To take the cutter deck off a slope mower, a fitter undoes four pins, one at each lifting arm. Taking the deck lug's inner face as zero, the arm lies against it on the inboard side: it is 6.35 mm thick, has a 14.2 mm hole and must swing freely through 44°. The lug is 9.5 mm thick and has an M10 thread right through. The pin is reached only from inboard, through the engine bay. At worst one pin carries the whole deck, 432 N, with vibration, grass juice and washing. At four a machine, that is 2,000 a year.

The arm has to turn on a pin that stays tight, so the pin clamps the lug and not the arm. I turn it from C45 with a 13.96 mm shoulder, 6.85 mm long. The shoulder seats on the lug and leaves the arm 0.5 mm of end play under a 22 mm head.

The M10 end is 11 mm long and fills the lug's thread. A relief, 7.8 mm in diameter and 2 mm wide, lets the shoulder seat fully. At the far end of the relief the load's lever is 5.4 mm, so 432 N gives about 50 MPa in bending.

Vibration would loosen a dry pin. It is tightened to 20 N m on bare steel, which clamps with 10 kN (210 MPa in the relief), and secured with medium-strength thread lock. The head is 7 mm high and has an 8 mm hexagon socket, because a key reaches it from the engine bay. It is zinc plated.

CAD program (CadQuery, mm):

```python
"""Deck pin."""

from math import sqrt
import cadquery as cq

LEVER_T = 6.35
PIN_D = 14
PIN_HEAD_D = 22
DECK_PIN_L = LEVER_T + 0.5
DECK_PIN_THREAD_L = 11

PIN_SHANK, SOCKET_HEAD_T, PIN_SOCKET, PIN_RELIEF = PIN_D - 0.04, 7, (8, 5), (7.8, 2)  # socket: across flats, depth; relief: diameter, width


def shoulder_pin(length, head_t, thread_l, relief):
    """Flat head on z = 0, a plain shoulder, then an M10 end."""
    head, shank, tip = PIN_HEAD_D / 2, PIN_SHANK / 2, -length - thread_l
    d, width = relief
    return (
        cq.Workplane("XZ")
        .polyline([
            (0, head_t), (head - 0.5, head_t), (head, head_t - 0.5), (head, 0),
            (shank, 0), (shank, -length + 0.3), (shank - 0.3, -length),
            (d / 2, -length), (d / 2, -length - width), (5, -length - width),
            (5, tip + 1), (4, tip), (0, tip),
        ])
        .close()
        .revolve(360, (0, 0, 0), (0, 1, 0))
    )


def socket_pin(length, thread_l, relief):
    return (
        shoulder_pin(length, SOCKET_HEAD_T, thread_l, relief)
        .faces(">Z").workplane()
        .polygon(6, 2 * PIN_SOCKET[0] / sqrt(3))
        .cutBlind(-PIN_SOCKET[1])
        .faces(">Z").workplane()
        .hole(PIN_SOCKET[0], PIN_SOCKET[1] + 1)
    )


# screws into the deck's lug up to its shoulder: on bare steel, at 20 N m, with medium-strength thread lock
pin = socket_pin(DECK_PIN_L, DECK_PIN_THREAD_L, PIN_RELIEF)

result = pin
```
